Inside a gearbox adapter, a slit steel socket has to be squeezed onto a 14 mm motor shaft so that it carries 8 N m at peak, at 2,000 rpm. Please design the ring that does it, 1,200 a year. Datum: the ring's lower face.

The socket is 17.98 mm outside from height 0.5 to 9, thinner from there to 12, with a 25 mm collar at 12. It has four slits and, at height 6, a 3.3 mm hole for a 3 × 10 mm spring pin. That pin must keep the ring on the socket and turning with it when loose.

Fitters reach in with a 4 mm key through a 6.8 mm hole. Its line runs square to the axis, 14 mm away from it, at height 6. The room is 46 mm across. Motors are changed often.

Frequent motor changes call for one screw that stays in place, so this is a slit clamp ring. It is turned from heat-treated 42CrMo4 bar, 40 mm outside and 12 mm high, then milled, slit and blackened.

The bore is 18 mm, 0.02 over the socket. A 1.5 mm slit lets it close. An M5 screw of class 12.9 crosses the slit 14 mm off the axis, at height 6, in line with the key. At 9 N m it pulls about 9 kN. Even ignoring the ring's leverage, 2 × 9,000 × 0.1 × 0.007 ≈ 13 N m is held, over one and a half times the peak.

The screw's head sits in a 9 mm wide pocket, open to the rim. The cheek under it is 4.25 mm thick and carries the pull. Opposite the slit, a flat 17.5 mm from the axis offsets the metal lost to slit and pocket, for balance. The spring pin is driven in through that flat, flush with it, and its tip reaches 1.5 mm into the socket.

The model, in CadQuery:

```python
"""Locking ring. Squeezes the socket onto the motor shaft. Origin in its lower face; the slit lies on -X."""

import cadquery as cq

EDGE = 0.3  # broken outer edges
MOUTH = 0.2  # chamfer at the mouth of a hole
CLEARANCE = {2: 2.2, 3: 3.4, 4: 4.5, 5: 5.5}
PIN_D = 3
ACCESS_X = 14
ACCESS_H = 12
SHAFT_Z = 6
COLLET_D, COLLET_H = 18, 12
LOCK_D, LOCK_H, LOCK_SLIT, LOCK_SEAT = 40, 12, 1.5, 5
LOCK_M = 5
LOCK_POCKET_W = 9
LOCK_FLAT_X = 17.5  # balances slit and pocket
LOCK_Z = SHAFT_Z + COLLET_H - LOCK_H
LOCK_SCREW_H = ACCESS_H - LOCK_Z

part = (
    cq.Workplane("XY")
    .circle(LOCK_D / 2)
    .circle(COLLET_D / 2)
    .extrude(LOCK_H)
    .edges("%CIRCLE")
    .chamfer(EDGE)
)

# Slit and balancing flat
slit = cq.Workplane("XY", origin=(-LOCK_D / 2, 0, 0)).box(
    LOCK_D / 2, LOCK_SLIT, LOCK_H, centered=(False, True, False)
)
flat = cq.Workplane("XY", origin=(LOCK_FLAT_X, 0, 0)).box(
    LOCK_D, LOCK_D, LOCK_H, centered=(False, True, False)
)
part = part.cut(slit).cut(flat)

# Pocket for the screw's head, open to the rim; the cheeks beside it carry the screw's pull
pocket = (
    cq.Workplane("XZ", origin=(-LOCK_D / 2, -LOCK_SEAT, LOCK_SCREW_H))
    .slot2D(LOCK_D - 2 * ACCESS_X + LOCK_POCKET_W, LOCK_POCKET_W)
    .extrude(LOCK_D / 2)
)
part = part.cut(pocket)

# Clearance hole and thread
for d, reach in ((CLEARANCE[LOCK_M], 1), (LOCK_M, -1)):
    part = part.cut(
        cq.Workplane("XZ", origin=(-ACCESS_X, 0, LOCK_SCREW_H))
        .circle(d / 2)
        .extrude(reach * LOCK_D / 2)
    )

# Hole for the keeper pin, opposite the slit
part = (
    part.copyWorkplane(cq.Workplane("YZ", origin=(LOCK_FLAT_X, 0, LOCK_SCREW_H)))
    .pushPoints([(0, 0)])
    .cskHole(PIN_D, PIN_D + 2 * MOUTH, 90, depth=LOCK_FLAT_X)
)

result = part
```
